The barrel joins the two end caps of an electric cylinder and guides the piston between them. Datum: bore axis and front end face.

- Cap faces are 223.5 mm apart; the caps are 45.5 mm square.
- Each cap enters with a 36.94 mm spigot, 5.5 mm long, carrying an O-ring, and is held by four M6 screws on a 32.5 mm square that reach up to 17 mm in. A 3 mm dowel, 19.5 mm across and 9 mm up, stands 5 mm into each end.
- The piston has a 31.9 mm guide band and two shoes, above and below, 5 mm wide and reaching 17.8 mm from the axis. They bring up to 2 Nm.
- Axial load is 2,100 N both ways.
- Drop-in switches for 4 mm C-slots, 2.9 mm wide, must fit on all four sides, with leads leaving at the rear.
- An M5 breather, 4 mm long, sits underneath at 203.5 mm.
- Indoors, splashes; 400 a year.

Everything here except the ends and the breather's hole is a constant section, so I extrude it in 6063-T6 and let the die make the slots. The outside follows the caps at 45.5 mm square. The bore is finished to 32 mm for the band; the shoe slots stay as extruded, 5.3 mm wide and 18.2 mm from the axis, which leaves 0.4 mm over the shoes.

The switch slots sit 6 mm off centre. On centre their floors, 18.45 mm from the axis, would break into the 37 mm spigot seats. Off centre about 0.8 mm of wall remains there, and 0.3 mm at the seat's lead-in. A notch 6 mm long at the rear lets a lead out.

Four extruded 5 mm ports are tapped M6, 20 mm deep, at each end. A chamfer behind each seat eases the band into the bore. The breather's hole opens into the lower shoe slot, where 4.55 mm of wall takes its thread.

CAD program (CadQuery, mm):

```python
"""Barrel. Its z runs from the front end face to the rear, and its y is up."""

import cadquery as cq

STROKE = 150  # the barrel is 73.5 longer than the stroke
BODY, BODY_R = 45.5, 4
BOLT_SQUARE = 32.5  # ISO 15552 size 32, on the front and the rear face
BOLT_D = 6
LEAD_IN = 0.5
DOWEL_LEN = 10
DOWEL_SLIP = 3.2
DOWEL_DEPTH = DOWEL_LEN / 2 + 1
CAP_DOWEL = (19.5, 9)  # clocks the caps to the barrel
BARREL_LEN = 73.5 + STROKE
BORE = 32  # H8, fine-bored
KEYWAY_W, KEYWAY_TO = 5.3, 18.2  # two greased slots for the shoes, left as extruded
SEAT_D, SEAT_LEN = 37, 6  # seats of the caps' spigots
BORE_LEAD_IN = 1  # eases the guide band in
PORT_D, PORT_THREAD = 5, 20  # screw ports
GROOVE_OFFSET, GROOVE_W = 6, 3.2  # drop-in switches, 2.9 wide, go in through this mouth anywhere along the barrel
GROOVE_D, GROOVE_SUNK = 4.2, 2.2  # 4 mm C-slot
NOTCH_W, NOTCH_DEPTH, NOTCH_LEN = 5, 4.2, 6  # a switch's lead leaves its slot here
VENT_D = 5
VENT_AT = BARREL_LEN - 20
DIE_R = 0.4


def is_lip(edge):
    """Whether an upright edge borders the mouth of a switch groove."""
    x, y = abs(edge.Center().x), abs(edge.Center().y)
    return max(x, y) > BODY / 2 - 0.01 and min(x, y) < 2 * GROOVE_OFFSET


def barrel_profile():
    body = cq.Workplane("XY").rect(BODY, BODY).extrude(BARREL_LEN).edges("|Z").fillet(BODY_R)
    at_groove = cq.Workplane("XY", origin=(BODY / 2 - GROOVE_SUNK, -GROOVE_OFFSET, 0))
    mouth = at_groove.box(2 * GROOVE_SUNK, GROOVE_W, BARREL_LEN, centered=(False, True, False))
    groove = at_groove.circle(GROOVE_D / 2).extrude(BARREL_LEN).union(mouth)
    for angle in (0, 90, 180, 270):
        body = body.cut(groove.rotate((0, 0, 0), (0, 0, 1), angle))
    body = body.edges("|Z").filter(is_lip).fillet(DIE_R)

    bore = cq.Workplane("XY").circle(BORE / 2).extrude(BARREL_LEN)
    keyway = cq.Workplane("XY").rect(KEYWAY_W, 2 * KEYWAY_TO).extrude(BARREL_LEN).edges("|Z").fillet(DIE_R)
    ports = cq.Workplane("XY").rarray(BOLT_SQUARE, BOLT_SQUARE, 2, 2).circle(PORT_D / 2).extrude(BARREL_LEN)
    return body.cut(bore).cut(keyway).cut(ports)


seat = [
    (SEAT_D + 2 * LEAD_IN, 0), (SEAT_D, LEAD_IN), (SEAT_D, SEAT_LEN),
    (BORE + 2 * BORE_LEAD_IN, SEAT_LEN), (BORE - 2 * BORE_LEAD_IN, SEAT_LEN + 2 * BORE_LEAD_IN),
    (0, SEAT_LEN + 2 * BORE_LEAD_IN), (0, 0)]

barrel = barrel_profile()
for end, way in ((0, 1), (BARREL_LEN, -1)):
    face = cq.Workplane("XY", origin=(0, 0, end))
    barrel = (
        barrel
        .cut(cq.Workplane("XZ").polyline([(d / 2, end + way * z) for d, z in seat]).close()
             .revolve(360, (0, 0, 0), (0, 1, 0)))
        .cut(face.rarray(BOLT_SQUARE, BOLT_SQUARE, 2, 2).circle(BOLT_D / 2).extrude(way * PORT_THREAD))
        .cut(face.pushPoints([CAP_DOWEL]).circle(DOWEL_SLIP / 2).extrude(way * DOWEL_DEPTH))
    )

switch_notch = (
    cq.Workplane("XY", origin=(BODY / 2, -GROOVE_OFFSET, BARREL_LEN))
    .slot2D(2 * NOTCH_DEPTH, NOTCH_W)
    .extrude(-NOTCH_LEN)
)
for angle in (0, 90, 180, 270):
    barrel = barrel.cut(switch_notch.rotate((0, 0, 0), (0, 0, 1), angle))

vent = cq.Workplane("XZ", origin=(0, 0, VENT_AT)).circle(VENT_D / 2).extrude(BODY / 2)
result = barrel.cut(vent)
```
